Over a running centrifuge the lid is held by a hook that grips a 2.5 mm striker pin, 18 mm straight above the hook's pivot, and bears an estimated 1.1 kN there if the rotor bursts. In mm from that pivot, a 6 mm shoulder with 3.7 of room along it, a solenoid's 3 mm link pin stands 10 right and 17.4 below, pulls 3.6 right to open, and sits in a fork 3.8 wide whose floor, 3.8 beyond the pin, is pushed back by a spring of about 2 N; a frame edge 4 left, 9 to 12 up, stops the hook when locked, and a switch lever waits 8.6 left and 21.3 below. The descending pin must push the hook aside, a pen from below must reach it through the floor, 43.5 below the pivot, and the deck limits it 32 above; 3,000 a year, exposed to spills.

All its work lies in one plane, so the hook is a flat laser-cut blade of stainless 304, 3.42 mm thick.

The nose lies square over the pin and in line with the pivot, so a pull on the lid does not turn the hook open. The neck passes 9 mm beside that line and is 10 mm wide: 1,100 / 34.2 + 1,100 × 9 × 6 / (3.42 × 10²) = 206 MPa, right at the yield of 304, so it must be tested.

The ramp above the nose stands 36° from upright, so the pin cams the hook aside. To let go, the nose must move 1.8 + 1.25 = 3.05 mm; the solenoid turns the hook 10.4° and moves it 3.5 mm.

The fork's floor presses on a heel of 27 mm radius, which keeps the pin in the middle of its 3.5 mm slot. A cam works the switch, and the tail reaches down for the pen.

The model, in build123d:

```python
"""Lock hook, drawn flat: x to the right, heights along y, the pivot at (0, 58)."""

from math import radians, tan
from build123d import *

CUT = Mode.SUBTRACT
FLOOR_Z = 14.5
PLATE_TOP = 27.5
STRIKER_Z = 76
STRIKER_D = 2.5
HOOK_T = 3.42
HOOK_BACK = -4
PIVOT_Z = 58
PIVOT_D = 6
SOLENOID_AXIS = 13.1
LINK_X = 10
LINK_Z = PLATE_TOP + SOLENOID_AXIS
FORK_FLOOR, HEEL_R, HEEL_LEAN, LINK_SLOT = 3.8, 27, 13, (6.8, 3.5)  # the floor of the plunger's fork presses on the hook's heel, whose curve keeps the link pin in the middle of its slot
HEEL_Z = LINK_Z - HEEL_R * tan(radians(HEEL_LEAN / 2))
SWITCH_AT = (-16.8, 43.7)
SWITCH_PRESSED = 11
NOSE_Z, PRESS_Z = STRIKER_Z + STRIKER_D / 2, SWITCH_AT[1] - 7
PRESS_X = SWITCH_AT[0] + 7.75 + 15.9 * tan(radians(12.5 - SWITCH_PRESSED))


def hook_outline():
    """Nose and ramp above the pivot; below it the switch's cam, the solenoid's slot and heel, and the tail for release with a pen."""
    with BuildSketch() as outline:
        nose = [(HOOK_BACK, 64.8), (HOOK_BACK, NOSE_Z), (1.8, NOSE_Z), (1.8, NOSE_Z + 0.8), (-4, 86), (-10, 86), (-14, 78), (-14, 61), (-5.5, 52.5)]
        cam = [(-5.5, PRESS_Z + 4), (PRESS_X, PRESS_Z + 2), (PRESS_X, PRESS_Z - 2)]
        heel_foot = HEEL_Z - (FORK_FLOOR - 1.5) / tan(radians(HEEL_LEAN))
        tail = [(LINK_X + x, z) for x, z in ((-4.5, 34), (-4.5, FLOOR_Z + 0.5), (1.5, FLOOR_Z + 0.5), (1.5, heel_foot), (FORK_FLOOR, HEEL_Z), (FORK_FLOOR, 44))]
        Polygon(*nose, *cam, *tail, (5.5, 51), (5.5, 62.5), align=None)
        heel, *others = outline.vertices().sort_by_distance((LINK_X + FORK_FLOOR, HEEL_Z))
        fillet([v for v in others if v.X < 0 or v.Y < NOSE_Z - 1], 1.5)
        fillet(outline.vertices().sort_by_distance(heel)[0], HEEL_R)
        with Locations((LINK_X, LINK_Z - 1.1)):
            SlotOverall(*LINK_SLOT, rotation=90, mode=CUT)
    return outline.sketch


with BuildPart() as hook:
    extrude(hook_outline(), HOOK_T, dir=(0, 0, 1))
    with Locations((0, PIVOT_Z)):
        Hole(PIVOT_D / 2)

result = hook.part
```
